Housing of a robot's waist, hip and knee drives, 120 N m peak at the output. Nine a robot, 27,000 a year. z = 0 is the output bearing's front face; everything else lies toward -z.

It holds, in line:
- an output bearing Ø66 x 8, and behind it a ring gear Ø66 x 15.5 with four Ø3 pegs on Ø62. A screwed ring clamps both and must always squeeze them;
- two rotor bearings 12 x 21 x 5 behind the gears, from z = -25 to -35, kept in by a snap ring;
- a stator Ø75, its stack starting at z = -29, with a 2 mm peg on Ø63.6;
- a lid at z = -53.5.

Frames and lid fix to both ends by six M3 screws on Ø80, with two dowels: Ø4 on Ø76 in front, Ø3 on Ø80 behind. In front, four more M3 on Ø76 hold the clamping ring; behind, two M2 on Ø79 hold the lid. The outside is Ø86.

Every bore here must share one axis, or gears and rotor run out of true. So the blank is die-cast in A380 near its shape, and the seats are turned from both ends.

A 2 mm web parts the gears from the motor. From it a hub reaches back into the motor's room and holds both rotor bearings, which saves length. The hub has a lip in front and a groove for the snap ring behind.

The front face lies 0.25 mm below the bearing's. The clamping ring therefore touches the bearing first, and squeezes bearing and ring gear against the web. 0.15 mm would be too little: a bearing of this size may be 0.12 mm narrow, which would leave 0.03 mm. When the drive is 50 K warmer, the aluminium outgrows the steel in it by another 0.01 mm, and small errors of the bore's depth and the ring gear's length would take the rest: the squeeze could be lost. With 0.25 mm, depth and length may each be 0.05 mm out, and the ring still squeezes, with 0.02 mm to spare.

In front the wall is 10 mm thick to hold the screws, which would cast with pores. Twelve cored pockets, 21 mm deep, sit between the twelve screws and dowels and leave about 2 mm to the bore and the outside, and 1.2 mm beside the M3 threads on Ø76. Beside the two Ø4 dowels, pockets of the same length would leave only 0.7 mm, just where torque pushes: too thin for a pressed dowel. So the four pockets next to the dowels end 1.3 mm further from them, which leaves 2 mm. Holes in the web take the pegs of ring gear and stator, so torque doesn't rest on glue alone.

The model, in CadQuery:

```python
"""Large drive housing."""

import math
import cadquery as cq

PRESS = 0.02
LEAD_IN = 0.4
PITCH = {2: 0.4, 3: 0.5}


def polar(radius, angles):
    return [(radius * math.cos(math.radians(a)), radius * math.sin(math.radians(a))) for a in angles]


def turned(profile):
    """A solid of revolution from (r, z) corners, about z."""
    return cq.Workplane("XZ").polyline(profile).close().revolve(360, (0, 0, 0), (0, 1, 0))


DRILL_POINT = math.tan(math.radians(20))  # 140 degree drills
TAP_RUNOUT = 2.5  # pitches that the drill goes beyond the thread


def placed(plane, spots, profile):
    tool = turned(profile).val()
    return cq.Workplane(plane).pushPoints(spots).eachpoint(lambda loc: tool.moved(loc), True)


def bore(plane, spots, d, depth):
    """A fit, with a lead-in."""
    r = d / 2
    return placed(plane, spots, [(0, -depth), (r, -depth), (r, -LEAD_IN), (r + LEAD_IN, 0), (r + LEAD_IN, 0.3), (0, 0.3)])


def tapped(plane, spots, d, depth):
    """depth: depth of thread"""
    r = d / 2
    core, floor = r - PITCH[d] / 2, depth + TAP_RUNOUT * PITCH[d]
    return placed(plane, spots, [(0, -floor - core * DRILL_POINT), (core, -floor), (core, -depth), (r, -depth), (r, 1), (0, 1)])


def flipped(spots):
    return [(u, -v) for u, v in spots]


GEAR_WALL = 2
WINDING_GAP = 1
bearing_outside, bearing_lip = 21, 19  # the rotor's bearings, 6801
BEARING_PRESS = 0.008  # as drawn; the bore is finished to N6, Ø20.976 to 20.989
HOUSING_FACE = -0.25  # the output bearing stands out of the housing, so that the bearing ring squeezes it, even if it is 0.12 narrow
BEARINGS_END = -9.5
HUB_END = -11.8
snap_groove, snap_width = 21.8, 1.1  # the snap ring shuts the rotor's bearings in
LID_PLATE = 2
LID_BOSS_HEIGHT = 2.5

d, length, circle, screw = 86, 58, 80, 3
output_bearing_outside, output_bearing_width = 66, 8
gear_faces, gear_ring, key_d = (6.5, 4), 58, 3
stator, winding, bearing_hub = 75, 2.5, 27
MOUNT_THREAD, STATOR_KEY = 7, 2
# dowels between a large drive and its frame; depth: in the housing
front_pin_d, front_pin_depth = 4, 5.7
rear_pin_d, rear_pin_depth = 3, 5.5

gear_end = -output_bearing_width - sum(gear_faces) - 5
motor = gear_end - GEAR_WALL  # the motor's room begins here
stack = motor - WINDING_GAP - winding
lid = LID_BOSS_HEIGHT - length  # the rear mounting face
rear = lid + LID_PLATE

mounts = polar(circle / 2, range(0, 360, 60))
ring_screws = polar(circle / 2 - 2, (30, 150, 210, 330))
lid_screws = polar(stator / 2 + 2, (90, 270))
front_pins, rear_pins = polar(circle / 2 - 2, (90, 270)), polar(circle / 2, (30, 150))
keys = polar((output_bearing_outside + gear_ring) / 4, range(45, 360, 90))
stator_key = [(output_bearing_outside / 2 - 1.2, 0)]


def housing_pockets():
    """Cored pockets between the screws, which keep the wall round the reducer even. They end further from the two dowels, which bear the torque."""
    r, step = (d + output_bearing_outside) / 4, 30
    top, bottom = 1, gear_end + 2.5
    narrowing = 2 * (top - bottom) * math.tan(math.radians(1))
    off = lambda a: math.degrees((7 if a in (90, 270) else 5.7) / r)  # from a dowel or a screw to the centre of a pocket's round end
    pockets = cq.Workplane("XY")
    for a in range(0, 360, step):
        a0, a1 = a + off(a), a + step - off(a + step)
        middle, half = (a0 + a1) / 2, math.radians(a1 - a0) / 2
        x, y = polar(r * math.cos(half), [middle])[0]
        slot_length = 2 * r * math.sin(half) + 6
        pocket = (
            cq.Workplane("XY", origin=(x, y, top))
            .slot2D(slot_length, 6, middle + 90)
            .workplane(offset=bottom - top)
            .slot2D(slot_length - narrowing, 6 - narrowing, middle + 90)
            .loft(ruled=True)
        )
        pockets = pockets.add(pocket)
    return pockets


hub, end, slope = bearing_hub / 2, motor + HUB_END, math.tan(math.radians(2))
front_r, stator_r = output_bearing_outside / 2, stator / 2
bearing_r, groove_r = (bearing_outside - BEARING_PRESS) / 2, snap_groove / 2
groove_top = motor + BEARINGS_END

housing = turned([
    (d / 2, rear),
    (d / 2, HOUSING_FACE),
    # output bearing and reducer
    (front_r + LEAD_IN, HOUSING_FACE),
    (front_r, HOUSING_FACE - LEAD_IN),
    (front_r, gear_end),
    (bearing_lip / 2, gear_end),
    # rotor's bearings, with the snap ring's groove
    (bearing_lip / 2, motor + 0.5),
    (bearing_r, motor + 0.5),
    (bearing_r, groove_top),
    (groove_r, groove_top),
    (groove_r, groove_top - snap_width),
    (bearing_r, groove_top - snap_width),
    (bearing_r, end + 0.3),
    (bearing_r + 0.3, end),
    # hub and motor's room
    (hub, end),
    (hub - HUB_END * slope, motor),
    (stator_r - 1.4 - 4 * slope, motor),
    (stator_r - 1.4, stack),
    (stator_r, stack),
    (stator_r, rear + LEAD_IN),
    (stator_r + LEAD_IN, rear),
])
housing = housing.cut(housing_pockets())

front = cq.Plane(origin=(0, 0, HOUSING_FACE), xDir=(1, 0, 0), normal=(0, 0, 1))
behind = cq.Plane(origin=(0, 0, rear), xDir=(1, 0, 0), normal=(0, 0, -1))
floor = cq.Workplane("XY", origin=(0, 0, gear_end))

housing = (
    housing
    .cut(tapped(front, mounts + ring_screws, screw, MOUNT_THREAD))
    .cut(floor.pushPoints(keys).circle(key_d / 2).extrude(-GEAR_WALL - 0.2))
    .cut(floor.pushPoints(stator_key).circle(STATOR_KEY / 2).extrude(-GEAR_WALL - 0.2))
    .cut(tapped(behind, flipped(mounts), screw, MOUNT_THREAD))
    .cut(tapped(behind, flipped(lid_screws), 2, 5))
    .cut(bore(front, front_pins, front_pin_d - PRESS, front_pin_depth + 1))
    .cut(bore(behind, flipped(rear_pins), rear_pin_d - PRESS, rear_pin_depth + 1))
)

result = housing
```
